Holds the steering servo of a cutter head above its belt wheel. Datum: servo axis and the top face of the arm below; x right, y back.

- Servo, shaft down: 30 spigot, two M4 diagonally on a 46 circle, shaft 8 x 25. Its tip may enter the arm by 1 mm.
- Belt wheel: flanges 22 across up to height 12.5, hub 15 across up to 18. The belt leaves to the left and front; the wheel's set screws face the same ways.
- Belt roller, on the arm at (-9, -30): 13 across up to height 11.5, its cap 11 across up to 15.5, its screw head 7 across up to 19.5.
- Arm: M4 screws from below at (8, -21), (-6, 20.5), (12, 20.5); 3 mm dowels at (14, -16), (3, 20.5).
- Left of x -23.5 lies a housing, level with the arm. The arm slides along it, so don't rest on it.
- Three M8 panel plugs from below, shoulders at height 9, at x -8, 5 and 18, y 32.5.
- 0.32 N m at the servo, 33 N belt pull.
- 400 a year.

A 25 mm shaft that may enter the arm by 1 mm puts the servo's face 24 mm up. The bracket is a 49 x 51 mm block of that height, milled from 6061-T6 and anodised.

Underneath, a pocket 16 mm high is open to the left and front. Belt and set screws need just those sides, and the walls left at the right and rear carry the arm's screws. The roof is 8 mm thick. Its 30 mm spigot hole goes right through, so the wheel's hub can stand up into it.

Spigot and dowel holes are cut in one set-up from below, which keeps the servo true to the arm's dowels. The dowel holes are 3.03 mm, to slip over both pins.

The left edge overhangs the housing by 1 mm and is relieved by 0.5 mm, so the bracket seats on the arm alone. A ledge behind, 13 mm deep and 3 mm thick, holds the plugs in 8.2 mm holes.

CAD program (CadQuery, mm):

```python
"""R bracket."""

import math
import cadquery as cq

PITCH = {3: 0.5, 4: 0.7, 5: 0.8}
DRILL_POINT = 140
EDGE = 0.5  # chamfer on the top edges
LEAD = 0.3  # lead-in of the plug and dowel holes
DOWEL_PLAY = 0.03  # oversize reamer for the two holes of a piece that slips over a pair of them
HOUSING_Z = 80
HOUSING_H = 54
HOUSING_W = 70
PINION_X, PINION_Y = 58.5, -62.5
RB_W, RB_D, RB_H, RB_TOP_T = 49, 51, 24, 8
RB_CORNER_R = 1
RB_WINDOW_X, RB_ROOM, RB_ROOM_R = 2.5, 16, 6
RB_SLANT_Y = (-19, -7)
RB_RELIEF = 0.5  # under the bracket where it overhangs the housing, so that it seats on the arm alone
SERVO_SPIGOT, SERVO_PCD, SERVO_CHAMFER = 30, 46, 1
RB_SCREWS, RB_DOWELS = [(8, -21), (-6, 20.5), (12, 20.5)], [(14, -16), (3, 20.5)]
LEDGE_Z, LEDGE_T, LEDGE_D, PLUG_X, PLUG_Y = 143, 3, 13, (50.5, 63.5, 76.5), -30
PLUG_HOLE = 8.2
HOUSING_TOP = HOUSING_Z + HOUSING_H
FLANK = HOUSING_W / 2
ARM_LEFT = FLANK - PINION_X
UP = 1
DOWN = -1


def polar(r, angle):
    return r * math.cos(math.radians(angle)), r * math.sin(math.radians(angle))


def drill_point(d, angle=DRILL_POINT):
    return d / 2 / math.tan(math.radians(angle / 2))


# Half sections of the holes, as (radius, depth)


def bored(d, depth, lead):
    """A flat-bottomed or through hole into the face, with a lead-in chamfer."""
    return [(0, 0), (d / 2 + lead, 0), (d / 2, lead), (d / 2, depth), (0, depth)]


def drilled(d, depth, lead):
    """A blind hole that ends in the drill's point."""
    return [(0, 0), (d / 2 + lead, 0), (d / 2, lead), (d / 2, depth), (0, depth + drill_point(d))]


def tapped(size, depth):
    """A blind thread, drilled three pitches deeper."""
    d = size - PITCH[size]
    deep = depth + 3 * PITCH[size]
    return [(0, 0), (size / 2, 0), (size / 2, depth), (d / 2, depth), (d / 2, deep), (0, deep + drill_point(d))]


def cut_holes(body, points, way, section):
    """Cut a hole at each point, into a face that looks up or down."""
    for point in points:
        tool = (
            cq.Workplane("XZ", origin=point)
            .polyline([(r, -way * depth) for r, depth in section])
            .close()
            .revolve(360, (0, 0, 0), (0, 1, 0))
        )
        body = body.cut(tool)
    return body


RB_DOWEL_HOLES, RB_DOWEL_DEPTH = [(x, y, 0) for x, y in RB_DOWELS], 6.5
RB_M4, RB_M4_DEPTH = [(x, y, 0) for x, y in RB_SCREWS], 9.4
RB_MOTOR_THROUGH = [polar(SERVO_PCD / 2, 225)]
RB_MOTOR_BLIND = [(*polar(SERVO_PCD / 2, 45), RB_H)]
RB_LEDGE_Z = LEDGE_Z - HOUSING_TOP
RB_PLUG_HOLES = [(x - PINION_X, PLUG_Y - PINION_Y, RB_LEDGE_Z) for x in PLUG_X]


def r_bracket_room():
    """Room for the pinion and belt, open to the left and to the front."""
    height = RB_H - RB_TOP_T
    room = (
        cq.Workplane("XY")
        .polyline([
            (-RB_W, -RB_D),
            (RB_WINDOW_X, -RB_D),
            (RB_WINDOW_X, RB_SLANT_Y[0]),
            (RB_ROOM, RB_SLANT_Y[1]),
            (RB_ROOM, RB_ROOM),
            (-RB_W, RB_ROOM),
        ])
        .close()
        .extrude(height)
    )
    for x, y, r in (
        (RB_WINDOW_X, RB_SLANT_Y[0], 2),
        (RB_ROOM, RB_SLANT_Y[1], RB_ROOM_R),
        (RB_ROOM, RB_ROOM, RB_ROOM_R),
    ):
        room = room.edges(cq.selectors.NearestToPointSelector((x, y, height / 2))).fillet(r)
    return room


def r_bracket_relief():
    return cq.Workplane("XY", origin=(-RB_W, 0, 0)).box(
        RB_W + ARM_LEFT + RB_RELIEF, RB_D, RB_RELIEF, centered=False
    )


ledge = (
    cq.Workplane("XY", origin=(0, LEDGE_D / 2, RB_LEDGE_Z))
    .box(RB_W, RB_D + LEDGE_D, LEDGE_T, centered=(True, True, False))
    .edges("|Z")
    .fillet(RB_CORNER_R)
)

part = (
    cq.Workplane("XY")
    .box(RB_W, RB_D, RB_H, centered=(True, True, False))
    .edges("|Z")
    .fillet(RB_CORNER_R)
    .faces(">Z")
    .edges()
    .chamfer(EDGE)
    .union(ledge)
    .cut(r_bracket_room())
    .cut(r_bracket_relief())
)
part = cut_holes(part, RB_PLUG_HOLES, DOWN, bored(PLUG_HOLE, LEDGE_T, LEAD))
part = cut_holes(part, [(0, 0, RB_H)], UP, bored(SERVO_SPIGOT, RB_TOP_T, SERVO_CHAMFER))
part = part.faces(">Z").workplane(origin=(0, 0, RB_H)).pushPoints(RB_MOTOR_THROUGH).hole(4, RB_TOP_T)
part = cut_holes(part, RB_MOTOR_BLIND, UP, tapped(4, RB_TOP_T))
part = cut_holes(part, RB_M4, DOWN, tapped(4, RB_M4_DEPTH))
part = cut_holes(part, RB_DOWEL_HOLES, DOWN, drilled(3 + DOWEL_PLAY, RB_DOWEL_DEPTH, LEAD))

result = part
```
